Behind the robot's skirt sit a 25 W fanless computer and a controller board. This part closes the opening they come out through, and must let their heat escape without admitting fingers.

The datum is the robot's upright axis and the floor. The opening is 200 wide, 266 high, with 20 mm corners, centred at the back at z = 588. The skirt's outside is close to round about the axis. Its radius at the back is:
- 234 mm at z = 445
- 223 mm at z = 535
- 205 mm at z = 620
- 187 mm at z = 690
- 179 mm at z = 724
- 184 mm at z = 746

The skirt has M3 threads square to its surface. Their axes pass 106 mm either side of the middle, at z = 493 and 683, where they are 2.5 mm outside that surface. There is no load beyond handling and wiping. One per robot, 20 robots a year.

Cooling and a close fit on a double curve decide this part. I print it in PA12 from powder, since slots and curvature then need no tooling.

It is a 2.5 mm shell lying on the skirt's surface, lapping the opening by 12 mm: 224 × 290 mm with 32 mm corners. Near the top, at z = 701 where its corners begin, it bows about 37 mm across its full width, which also stiffens the thin wall.

Thirteen level slots, each 100 × 4 mm at a pitch of 14 mm, give about 5,200 mm² of opening. They spread over 172 mm of height, so cool air enters low and warm air leaves high without a fan. The 4 mm gap keeps fingers out, and 10 mm of wall remains between slots.

Four 3.4 mm holes match the skirt's threads.

The model, in build123d:

```python
"""Hatch. Covers the way in to the controller board and the computer, and lets their heat out"""

import math
from bisect import bisect
from functools import cache
from itertools import accumulate
from build123d import *

FORMED_WALL = 3
PRINT_WALL = 2.5
TRIM = 5  # the moulds close this far under the open ends, which are routed away
DRUM_TOP = 404
WAIST_EDGE = 7
WELL_FLOOR = DRUM_TOP + FORMED_WALL
SKIRT_LOW = WELL_FLOOR + 5  # the skirt's lower edge
WAIST_Z = 968
WAIST = (-124, 136, 141, 2.6)
SKIRT = ((SKIRT_LOW - TRIM, -238, 238, 238, 2), (445, -231, 234, 233, 2), (535, -216, 223, 221, 2), (620, -200, 205, 204, 2),
         (690, -183, 187, 187, 2), (724, -176, 179, 179, 2), (746, -180, 184, 184, 2), (765, -185, 191, 191, 2),
         (800, -175, 183, 184, 2.05), (880, -147, 157, 161, 2.3), (945, -127, 138, 143, 2.55), (WAIST_Z + 1, *WAIST))
HEM_Z, ARCH_RISE, ARCH_ANGLE, ARCH_FADE, SKIRT_SLOPE = 745, 48, 42, 190, 0.22  # in front, the skirt's shape near HEM_Z is lifted into an arch
HATCH_Z, HATCH_OPENING, HATCH_LAP, HATCH_SCREWS, HATCH_VENTS = 588, (200, 266, 20), 12, (212, 190), 13  # computer and board come out through it
CLEAR = {2.5: 2.9, 3: 3.4, 4: 4.5, 5: 5.5, 6: 6.6, 8: 9}


def profile_of(rows):
    """The sizes at a fraction of the way along rows, on curves that pass through them and never overshoot; and fractions that crowd where they turn."""
    steps = [math.hypot(b[0] - a[0], max(abs(v - u) for u, v in zip(a[1:5], b[1:5]))) for a, b in zip(rows, rows[1:])]
    rates = [[(v - u) / h for u, v in zip(a, b)] for a, b, h in zip(rows, rows[1:], steps)]
    slopes = [rates[0], *([2 * p * q / (p + q) if p * q > 0 else 0 for p, q in zip(a, b)] for a, b in zip(rates, rates[1:])), rates[-1]]
    run = [0, *accumulate(steps)]

    @cache
    def sizes(fraction):
        k = min(max(bisect(run, fraction * run[-1]) - 1, 0), len(steps) - 1)
        t, h = (fraction * run[-1] - run[k]) / steps[k], steps[k]
        return [(1 + 2 * t) * (1 - t) ** 2 * a + t * (1 - t) ** 2 * h * p + t * t * (3 - 2 * t) * b + t * t * (t - 1) * h * q
                for a, b, p, q in zip(rows[k], rows[k + 1], slopes[k], slopes[k + 1])]

    fine = [k / 400 for k in range(401)]
    spacing = [min(h / 2.5 + 0.25 * max(a - f * run[-1], f * run[-1] - a - h, 0) for a, h in zip(run, steps)) for f in fine]
    count = [0, *accumulate(run[-1] / 400 / s for s in spacing[1:])]
    total = round(count[-1])
    marks = [(bisect(count, c := count[-1] * k / total) - 1, c) for k in range(1, total)]
    return sizes, [0, *((i + (c - count[i]) / (count[i + 1] - count[i])) / 400 for i, c in marks), 1]


def oval_point(x0, x1, y0, y1, fullness, angle, widest=None):
    """A point of the full oval that fills x0..x1 and y0..y1 and is widest at x = widest; fullness may be (toward x1, toward x0)."""
    c, s, widest = math.cos(angle), math.sin(angle), (x0 + x1) / 2 if widest is None else widest
    n = fullness[c < 0] if isinstance(fullness, tuple) else fullness
    r = (abs(c) ** n + abs(s) ** n) ** (-1 / n)
    return widest + r * c * (x1 - widest if c > 0 else widest - x0), (y0 + y1) / 2 + r * s * (y1 - y0) / 2


def sculpt(rows, wall=0.0, ends=(0, 0), widest=None, warp=None, half=0, points=36):
    """A smooth solid through rows along Z, or the body that lies wall inside it; ends shift its two end faces.
    warp moves each point of the skin; half (1 or -1) gives only that side of x = widest, and a little more."""
    rows = [r if len(r) == 6 else (*r[:3], -r[3], r[3], r[4]) for r in rows]
    sizes, marks = profile_of(rows)

    def plain(f, angle):
        z, *box, n = sizes(f)
        return Vector(*oval_point(*box, n, angle, widest), z)

    def normal(skin, f, angle):
        return (skin(f, angle + 0.01) - skin(f, angle - 0.01)).cross(skin(f + 0.002, angle) - skin(f - 0.002, angle)).normalized()

    def outside(f, angle):
        return warp(plain(f, angle), normal(plain, f, angle)) if warp else plain(f, angle)

    if half:
        angles = [math.radians(90 - 90 * half + (96 + bool(wall) * 3) * (2 * k / points - 1)) for k in range(points + 1)]
    else:
        angles = [math.tau * k / points for k in range(points)]
    wires = []
    for f in marks:
        ring = [outside(f, a) - normal(outside, f, a) * wall if wall else outside(f, a) for a in angles]
        if f in (0, 1):
            ring = [Vector(p.X, p.Y, sizes(f)[0] + ends[int(f)]) for p in ring]
        elif not all(rows[0][0] + ends[0] + 0.1 < p.Z < rows[-1][0] + ends[1] - 0.1 for p in ring):
            continue
        edge = Edge.make_spline(ring, periodic=not half, parameters=list(range(points + 1)))
        wires.append(Wire([edge, Edge.make_line(ring[-1], ring[0])] if half else [edge]))
    return Solid.make_loft(wires)


def oval(x0, x1, y0, y1, fullness, widest=None, points=40):
    """The face of a full oval, for a sketch."""
    ring = [oval_point(x0, x1, y0, y1, fullness, math.tau * k / points, widest) for k in range(points)]
    return Face(Wire([Edge.make_spline([Vector(*p) for p in ring], periodic=True, parameters=list(range(points + 1)))]))


def on_skin(body, start, way):
    """The place where a line from start first meets body; its z points out of the body."""
    point, normal = min(body.find_intersection_points(Axis(start, way)), key=lambda hit: (hit[0] - Vector(start)).length)
    normal = normal if normal.dot(Vector(way)) < 0 else -normal
    return facing(point, normal, Vector(0, 0, 1).cross(normal))


def facing(point, way, across=None):
    """The place at point whose z runs along way."""
    return Location(Plane(point, x_dir=across, z_dir=way))


def backward(x, y, z):
    return facing((x, y, z), (1, 0, 0), (0, 1, 0))


def corners(length, width):
    return [Pos(i * length / 2, j * width / 2) for i in (-1, 1) for j in (-1, 1)]


def rounds(places, d, z0, z1, mode=Mode.ADD):
    """Cylinders of diameter d from z0 to z1 along the z of each place, in the part being built."""
    return add([Solid.make_cylinder(d / 2, abs(z1 - z0), Plane(p * Pos(0, 0, min(z0, z1)))) for p in places], mode=mode)


def bores(places, d, z0, z1):
    return rounds(places, d, z0, z1, Mode.SUBTRACT)


def slabs(places, size, z0, z1, mode=Mode.ADD):
    """Prisms of a rounded rectangle (length, width, corner) along the z of each place, in the part being built."""
    with BuildSketch(mode=Mode.PRIVATE) as outline:
        RectangleRounded(*size)
    return add([Solid.extrude(p * Pos(0, 0, z0) * outline.face(), Plane(p).z_dir * (z1 - z0)) for p in places], mode=mode)


def close_top(row, z, edge, wall):
    """Ends the part being built wall under z, and rounds its edge there; row is the outside's section."""
    _, front, back, half, fullness = row
    r, rings = edge - wall, []
    for k in range(9):
        turn = math.radians(10 * k)
        grow = 0.2 * edge + r * math.cos(turn) - edge
        level = z - wall - r * (math.sin(math.radians(80)) - math.sin(turn))
        rings.append((Pos(0, 0, level) * oval(front - grow, back + grow, -half - grow, half + grow, fullness, points=48)).outer_wire())
    add(Solid.make_box(800, 800, 40, Plane((-400, -400, rings[0].center().Z + 0.1))) - Solid.make_loft(rings), mode=Mode.SUBTRACT)


def arch(point, normal):
    turn = abs(math.degrees(math.atan2(point.Y, -point.X)))
    across = math.cos(math.pi / 2 * min(turn / ARCH_ANGLE, 1)) ** 2
    lift = ARCH_RISE * across * math.cos(math.pi / 2 * min(abs(point.Z - HEM_Z) / ARCH_FADE, 1)) ** 2
    return point + Vector(SKIRT_SLOPE * lift, 0, lift)


@cache
def skirt_body(wall=0):
    with BuildPart() as body:
        add(sculpt(SKIRT, wall, (-(wall > 0), 0), warp=arch, points=48))
        if wall >= 0:
            close_top(SKIRT[-1], WAIST_Z, WAIST_EDGE, wall)
    return body.part


@cache
def hatch_screws():
    return [on_skin(skirt_body(-PRINT_WALL), (400, p.position.X, HATCH_Z + p.position.Y), (-1, 0, 0)) for p in corners(*HATCH_SCREWS)]


HATCH = backward(0, 0, HATCH_Z)

length, height, corner = HATCH_OPENING
with BuildPart() as part:
    slabs([HATCH], (length + 2 * HATCH_LAP, height + 2 * HATCH_LAP, corner + HATCH_LAP), 120, 260)
    add(skirt_body(-PRINT_WALL), mode=Mode.INTERSECT)
    add(skirt_body(), mode=Mode.SUBTRACT)
    slabs([HATCH * Pos(0, 14 * (k - (HATCH_VENTS - 1) / 2)) for k in range(HATCH_VENTS)], (100, 4, 1.5), 120, 260, Mode.SUBTRACT)
    bores(hatch_screws(), CLEAR[3], -5, 3)

result = part.part
```
